Needed: the glossy red cover of a palm-size racing quadcopter, 20,000 a year, shaped as a cartoon space shuttle with wings and tail fin. It protects the electronics and positions the camera. Datum: craft centre, ground z = 0, nose toward -y; mm.

- Rotors of radius 15.5 turn at x, y = ±23; their guards reach z 21.9. Don't cover the rotors.
- Camera: 10 mm bezel, face centred at (0, -15.8, 35.1), looking up 10°. Its 9 mm square mount lies 6 to 11 behind the face, with a taller board behind that. A sponge pushes it upward.
- A carrier below has 1.56 mm holes at (±10.6, 0), underside z 24, and eyes at (±18, 0), top z 23.7, where 1.4 mm screws with 2.7 mm heads pass down.
- Video aerial: 2.2 mm sleeve starting at y 22, z 23.3, running back; its 0.8 mm tip turns up at y 42.
- The 32 g craft may fall 1.5 m onto it.

A glossy shell with locating features inside points to injection-moulded ABS, with a 1 mm wall. The mould parts at the skirt, z 22, just above the guards. The skirt follows the cross between the rotors and stays more than 1 mm outside their discs.

Two ribs under the crown, 7 mm apart, bear on the camera's mount and set its tilt; their rear corners stop its board. The lens opening is 10.6 mm wide, 0.3 mm clear of the bezel each side. It is 0.35 mm higher than wide, because the mould's slide draws level while the lens looks up.

Two 1.6 mm dowels press into the carrier by 0.04 mm. Screw wells 4 mm wide sink the heads into the wings, over a 0.9 mm floor.

The fin's front wall has a notch for the aerial's sleeve, and a 1.8 mm hole in its top takes the upturned tip.

The model, in CadQuery:

```python
"""Canopy."""

import math
import cadquery as cq

ARM = 23  # motor axes from the centre, each way
POST_RADIUS = 18  # the 25.5 mm square of whoop flight boards, turned 45 degrees
POSTS = [(0, -POST_RADIUS), (0, POST_RADIUS), (-POST_RADIUS, 0), (POST_RADIUS, 0)]
CANOPY_WALL, SKIRT_Z, BEAD, BEAD_HEIGHT = 1, 22, 0.3, 0.6
STATIONS = [  # from the nose round the left side to the spine: skirt x, y; deck x, y, z; z and bearing of the head's foot
    (0, -25.2, 0, -23.2, 27.3, 29.8, 0),
    (2.0, -24.8, 1.0, -22.9, 27.3, 29.8, 7),
    (3.8, -22.3, 2.3, -21.2, 27.8, 29.7, 14),
    (5.0, -18.8, 3.8, -18.2, 28.2, 29.5, 22),
    (6.4, -15.5, 5.6, -15.0, 27.8, 29.1, 31),
    (8.4, -12.2, 7.8, -11.8, 27.1, 28.5, 44),
    (11.0, -9.1, 10.2, -8.0, 27.1, 28.4, 61),
    (14.8, -7.1, 14.0, -5.1, 27.3, 28.1, 73),
    (19.5, -6.1, 19.0, -3.9, 26.9, 27.9, 79),
    (23.8, -5.6, 22.6, -3.4, 26.4, 27.9, 83),
    (25.7, -5.4, 24.1, -3.2, 26.2, 27.9, 85),
    (26.7, -3.7, 24.8, -2.2, 26.2, 27.9, 87),
    (28.1, -0.3, 25.7, -0.6, 26.1, 27.9, 90),
    (29.3, 3.0, 26.4, 0.8, 26.0, 27.9, 93),
    (29.6, 5.3, 26.2, 1.4, 26.0, 27.9, 95),
    (26.8, 5.3, 25.0, 1.7, 26.1, 27.9, 97),
    (23.5, 4.4, 22.5, 2.0, 26.3, 27.9, 100),
    (18.5, 5.4, 18.0, 3.2, 27.0, 27.9, 105),
    (14.4, 7.6, 13.4, 5.8, 27.3, 27.9, 114),
    (11.0, 10.6, 9.8, 9.1, 27.1, 27.8, 128),
    (7.8, 13.8, 6.1, 12.7, 26.6, 27.5, 147),
    (5.4, 17.8, 3.0, 17.0, 26.0, 27.1, 162),
    (4.3, 22.0, 1.7, 21.6, 25.9, 26.9, 170),
    (4.0, 26.0, 1.5, 25.5, 26.0, 26.8, 174),
    (3.5, 29.4, 1.3, 27.8, 26.1, 26.8, 176),
    (1.7, 30.6, 0.6, 28.6, 26.1, 26.8, 178),
    (0, 30.6, 0, 28.6, 26.1, 26.8, 180),
]
WINGLET_RISE, WINGLET_WIDTH = {11: 0.2, 12: 0.9, 13: 1.5, 14: 1.6, 15: 1.2}, 3.4  # the wing's tip turns up at these stations
HEAD_FOOT = (-15.8, 13.6, 10.3)  # front y, back y, half width
HEAD_ROWS = [  # z, front y, back y, half width
    (32.0, -15.5, 13.0, 10.1),
    (36.0, -15.2, 11.3, 9.9),
    (40.8, -14.6, 7.6, 9.3),
    (45.4, -12.6, 2.0, 7.1),
    (47.7, -8.7, -2.4, 3.0),
    (47.8, -5.9, -5.3, 0.3),
]
HEAD_SLANTS = (0, 5, 10, 25, 50, 78, 90)  # how far the skin leans in at the foot and at each row
HEAD_FULLNESS = 2.15
FIN_PROFILE = [(28.6, 27.3), (39.9, 33.3), (44.6, 30.6), (45.4, SKIRT_Z)]  # y, z
FIN_WIDTH, FIN_LEAN, FIN_EDGE, FIN_CORNER = 5.4, 3, 0.9, 1.8
FIN_RIBS, FIN_RIB_D = ((31.2, 25.4), (35.4, 28.4)), 1.3  # y and top of the two rudder lines
SPINE_RIBS, SPINE_RIB_D, SPINE_RIB_TOP, SPINE_RIB_INSET = ((4.2, 22.2), (3.8, 26.6)), 1.9, 25.2, 0.9  # x, y of the ribs that run out in the spine's flanks
NIB_D, NIB_Y, NIB_TOP = 1.1, -24.9, 24.2  # on the tip of the nose
AERIAL_HOLE_Y, AERIAL_HOLE_D = 42, 1.8
WELL_D, WELL_FLOOR, WELL_TAPER, SCREW_CLEARANCE = 4.0, 24.6, 4, 1.8
DOWEL_X = 10.6
DOWEL_D = 1.6
CAMERA_RIB_PITCH, CAMERA_RIB = 7, 0.9  # two ribs under the crown set the camera's tilt, roll and depth
LENS_Y, LENS_Z, CAMERA_TILT = -15.8, 35.1, 10
COWL_D, COWL_SETBACK, COWL_FLARE, LENS_PLAY = 12.2, 0.6, 12, 0.6
COWL_ROOT_D, COWL_LENGTH = 15.7, 5  # the cowl sweeps out into the head's cheeks
LENS_OPENING_DEPTH, LENS_DROP = 5.5, 0.35  # the opening is so much higher than wide, and lower than the bezel's face, since the lens looks up
BEZEL_D = 10
MOUNT_SIDE, MOUNT_FROM, MOUNT_TO = 9, 6, 11
DIPOLE_D = 2.2
DIPOLE_Z = 23.3
CRADLE_DECK = 24
CRADLE_EYE_TOP = 23.7
CAMERA = cq.Location((0, LENS_Y, LENS_Z), (1, 0, 0), -CAMERA_TILT)  # origin in the bezel's face, +y into the camera
LENS_OPENING = cq.Plane((0, LENS_Y + LENS_OPENING_DEPTH, LENS_Z - LENS_DROP), (1, 0, 0), (0, -1, 0))  # level, as the mould's slide draws


def lean(height, angle):
    return height * math.tan(math.radians(angle))


def cone(bottom_radius, top_radius, height, x, y, z):
    """An upright cone with its bottom's centre at x, y, z."""
    return cq.Solid.makeCone(bottom_radius, top_radius, height, cq.Vector(x, y, z))


def rounded(a, b, c, t):
    """A point of the parabola that rounds the corner b between the middles of its two sides."""
    return [(1 - t) ** 2 * (p + q) / 2 + 2 * t * (1 - t) * q + t * t * (q + r) / 2 for p, q, r in zip(a, b, c)]


def on_head(z, front, back, half_width, bearing):
    s, c = math.sin(math.radians(bearing)), math.cos(math.radians(bearing))
    full = (abs(s) ** HEAD_FULLNESS + abs(c) ** HEAD_FULLNESS) ** (-1 / HEAD_FULLNESS)
    return cq.Vector(half_width * s * full, (front + back) / 2 - (back - front) / 2 * c * full, z)


def meridian(station, tangent, wall):
    """The canopy's line from the skirt over the deck to the crown, wall inside the skin."""
    x, y, deck_x, deck_y, deck_z, foot_z, bearing, rise = station
    across = cq.Vector(deck_x - x, deck_y - y, 0)
    ledge, inward = across.Length, across.normalized()
    side = lambda inset, z: cq.Vector(x, y, z) + inward * (inset + wall / max(abs(inward.cross(tangent).z), 0.75))
    head = []
    for (z, front, back, half_width), slant in zip([(foot_z, *HEAD_FOOT), *HEAD_ROWS], HEAD_SLANTS):
        thin, drop = wall * math.cos(math.radians(slant)), wall * math.sin(math.radians(slant))
        head.append(on_head(z - drop, front + thin, back - thin, half_width - thin, bearing))
    head[0] = on_head(foot_z - wall * 1.15, HEAD_FOOT[0] + wall, HEAD_FOOT[1] - wall, HEAD_FOOT[2] - wall, bearing)
    top, bead = deck_z - wall, 0 if wall else -BEAD
    deck = side(ledge - wall * min(0.6, max(0, ledge - 2) / 2), top)
    approach = head[0] + (deck - head[0]) * min(0.45, 2.8 / (head[0] - deck).Length)
    approach = cq.Vector(approach.x, approach.y, (approach.z + head[0].z) / 2)
    cheek = max(0.15, 1.9 - ledge)  # where the deck is narrow, the cheek runs straight down to the skirt
    shoulder = min(0.4 * ledge, 0.9)
    inboard, lift = (approach - deck) * min(0.6, WINGLET_WIDTH / (approach - deck).Length), cq.Vector(0, 0, rise)
    net = [side(bead, SKIRT_Z), side(bead + 0.04, SKIRT_Z + BEAD_HEIGHT), side(0.1, SKIRT_Z + BEAD_HEIGHT + 0.3),
           side(0.6 * shoulder, top - cheek - 1.2), side(shoulder, top - cheek) + lift * 0.6, deck + lift, deck + inboard, approach, *head]
    net = [net[0] * 2 - net[1], *net[1:-1], net[-1] * 2 - net[-2]]
    net = [point.toTuple() for point in net]
    corners = list(zip(net, net[1:], net[2:]))
    return [*(cq.Vector(*rounded(*c, k / 3)) for c in corners for k in range(3)), cq.Vector(*rounded(*corners[-1], 1))]


def hull(wall):
    """Nose, wings, spine and head as one loft."""
    flipped = lambda s: (-s[0], s[1], -s[2], s[3], s[4], s[5], -s[6] if s[6] < 90 else 360 - s[6], s[7])
    stations = [(*station, WINGLET_RISE.get(k, 0)) for k, station in enumerate(STATIONS)]
    table = [flipped(stations[1]), *stations, flipped(stations[-2])]
    spots = [(c, t) for c in zip(table, table[1:], table[2:]) for t in (0, 0.5)][1:]
    tangent = lambda c, t: (cq.Vector(*rounded(*c, t + 0.1)[:2]) - cq.Vector(*rounded(*c, t - 0.1)[:2])).normalized()
    rings = []
    for left in zip(*(meridian(rounded(*c, t), tangent(c, t), wall) for c, t in spots)):
        points = [*left[::-1], *(cq.Vector(-p.x, p.y, p.z) for p in left[1:-1])]
        ring = cq.Edge.makeSpline(points, periodic=True, parameters=list(range(len(points) + 1)))
        rings.append(cq.Wire.assembleEdges([ring]))
    return cq.Workplane(obj=cq.Solid.makeLoft(rings))


def fin(wall):
    points = [(FIN_PROFILE[0][0], SKIRT_Z - 2), *FIN_PROFILE, (FIN_PROFILE[-1][0] + 0.2, SKIRT_Z - 2)]
    profile = cq.Wire.makePolygon([cq.Vector(-FIN_WIDTH, y, z) for y, z in points], close=True)
    profile = profile.fillet2D(FIN_CORNER, sorted(profile.Vertices(), key=lambda v: v.Z)[-2:])
    if wall:
        profile = profile.offset2D(-wall)[0]
    side = cq.Workplane(obj=cq.Solid.extrudeLinear(profile, [], cq.Vector(2 * FIN_WIDTH, 0, 0)))
    foot = FIN_WIDTH / 2 - wall
    top = foot - lean(12, FIN_LEAN)
    front = (
        cq.Workplane("XZ")
        .polyline([(-foot, SKIRT_Z), (foot, SKIRT_Z), (top, SKIRT_Z + 12), (-top, SKIRT_Z + 12)])
        .close()
        .extrude(-(2 * ARM + 2))
    )
    return (
        side.intersect(front)
        .edges()
        .filter(lambda e: abs(e.Center().x) > 0.5 and e.Center().z > SKIRT_Z + 0.1 and e.Center().y > FIN_PROFILE[0][0] + 2)
        .fillet(FIN_EDGE - wall * 0.7)
    )


def canopy_skin():
    skin = hull(0).union(fin(0))
    length = FIN_PROFILE[-1][0] - FIN_PROFILE[0][0]
    skin = skin.union(
        cq.Workplane("XY", origin=(0, FIN_PROFILE[-1][0] + BEAD - length / 2, SKIRT_Z))
        .placeSketch(cq.Sketch().rect(FIN_WIDTH + 2 * BEAD, length).vertices().fillet(FIN_EDGE + BEAD))
        .extrude(BEAD_HEIGHT, taper=10)
    )
    for y, top in FIN_RIBS:
        for side in (-1, 1):
            x = side * (FIN_WIDTH - FIN_RIB_D + 0.4) / 2
            tip = FIN_RIB_D / 2 - lean(top - SKIRT_Z, FIN_LEAN + 0.5)
            skin = skin.union(cone(FIN_RIB_D / 2, tip, top - SKIRT_Z, x, y, SKIRT_Z))
    for x, y in SPINE_RIBS:
        for side in (-1, 1):
            skin = skin.union(
                cq.Workplane("XY", origin=(side * x, y, SKIRT_Z))
                .circle(SPINE_RIB_D / 2)
                .workplane(offset=SPINE_RIB_TOP - SKIRT_Z)
                .center(-side * SPINE_RIB_INSET, 0)
                .circle(SPINE_RIB_D / 4)
                .loft()
            )
    skin = skin.union(cone(NIB_D / 2, NIB_D / 5, NIB_TOP - SKIRT_Z, 0, NIB_Y, SKIRT_Z))
    rim, root = (COWL_D / 2, COWL_SETBACK), (COWL_ROOT_D / 2, COWL_SETBACK + COWL_LENGTH)
    flare = cq.Edge.makeTangentArc(cq.Vector(*rim), cq.Vector(lean(1, COWL_FLARE), 1), cq.Vector(*root))
    cowl = (
        cq.Workplane(cq.Plane(CAMERA))
        .moveTo(0, rim[1])
        .lineTo(*rim)
        .threePointArc(flare.positionAt(0.5).toTuple()[:2], root)
        .lineTo(0, root[1])
        .close()
        .revolve(360, (0, 0, 0), (0, 1, 0))
    )
    return skin.union(cowl)


def on_camera(along, up):
    """y and z of a point so far behind the bezel's face and so far above the lens's axis."""
    return (CAMERA * cq.Location((0, along, up))).toTuple()[0][1:]


def camera_rib():
    """Its edge bears on the top of the camera's mount, and its rear corner stops the camera's board."""
    (front, _), (back, low) = (on_camera(along, MOUNT_SIDE / 2) for along in (MOUNT_FROM, MOUNT_TO))
    height = HEAD_ROWS[-1][0] - low
    spread = 2 * lean(height, 0.6)
    mount = cq.Workplane(cq.Plane(CAMERA)).workplane(offset=MOUNT_SIDE / 2).rect(40, 40).extrude(-MOUNT_SIDE)
    return (
        cq.Workplane("XY", origin=(0, (front + back) / 2, low))
        .rect(CAMERA_RIB, back - front)
        .workplane(offset=height)
        .rect(CAMERA_RIB + spread, back - front + spread)
        .loft(ruled=True)
        .cut(mount)
    )


def canopy_room():
    """The canopy's inside, with the aerial's notch, less the wells' bosses, the dowels and the camera's ribs."""
    seat = (DIPOLE_D + 0.04) / 2
    notch = (
        cq.Workplane("XZ", origin=(0, FIN_PROFILE[0][0] + 2 * CANOPY_WALL, 0))
        .moveTo(seat, DIPOLE_Z)
        .lineTo(seat + 0.3, SKIRT_Z)
        .lineTo(-seat - 0.3, SKIRT_Z)
        .lineTo(-seat, DIPOLE_Z)
        .threePointArc((0, DIPOLE_Z + seat), (seat, DIPOLE_Z))
        .close()
        .extrude(4 * CANOPY_WALL)
    )
    room = hull(CANOPY_WALL).union(fin(CANOPY_WALL)).union(notch)
    boss = WELL_D / 2 + CANOPY_WALL
    for x, y in POSTS[2:]:
        room = room.cut(cone(boss, boss + lean(5, WELL_TAPER), 5, x, y, CRADLE_EYE_TOP))
    for x in (-DOWEL_X, DOWEL_X):
        room = room.cut(cq.Workplane("XY", origin=(x, 0, CRADLE_DECK)).circle(DOWEL_D / 2).extrude(5))
        room = room.cut(cone(DOWEL_D / 2 - 0.3, DOWEL_D / 2, 0.5, x, 0, CRADLE_DECK - 0.5))
    rib = camera_rib()
    for x in (-CAMERA_RIB_PITCH / 2, CAMERA_RIB_PITCH / 2):
        room = room.cut(rib.translate((x, 0, 0)))
    return room


def canopy_holes():
    """The two screw wells, and the aerial's hole in the fin."""
    holes = cq.Workplane(obj=cone(AERIAL_HOLE_D / 2 - 0.1, AERIAL_HOLE_D / 2, 3.5, 0, AERIAL_HOLE_Y, FIN_PROFILE[1][1] - 3.5))
    for x, y in POSTS[2:]:
        holes = holes.union(
            cq.Workplane("XY", origin=(x, y, CRADLE_EYE_TOP))
            .circle(SCREW_CLEARANCE / 2)
            .extrude(WELL_FLOOR - CRADLE_EYE_TOP)
            .union(cone(WELL_D / 2, WELL_D / 2 + lean(4, WELL_TAPER), 4, x, y, WELL_FLOOR))
        )
    return holes


def lens_opening():
    width = BEZEL_D + LENS_PLAY
    return cq.Workplane(LENS_OPENING).slot2D(LENS_DROP + width, width, 90).extrude(LENS_OPENING_DEPTH + 3, taper=-0.6)


def make_canopy():
    return canopy_skin().cut(canopy_room()).cut(canopy_holes()).cut(lens_opening())


result = make_canopy()
```
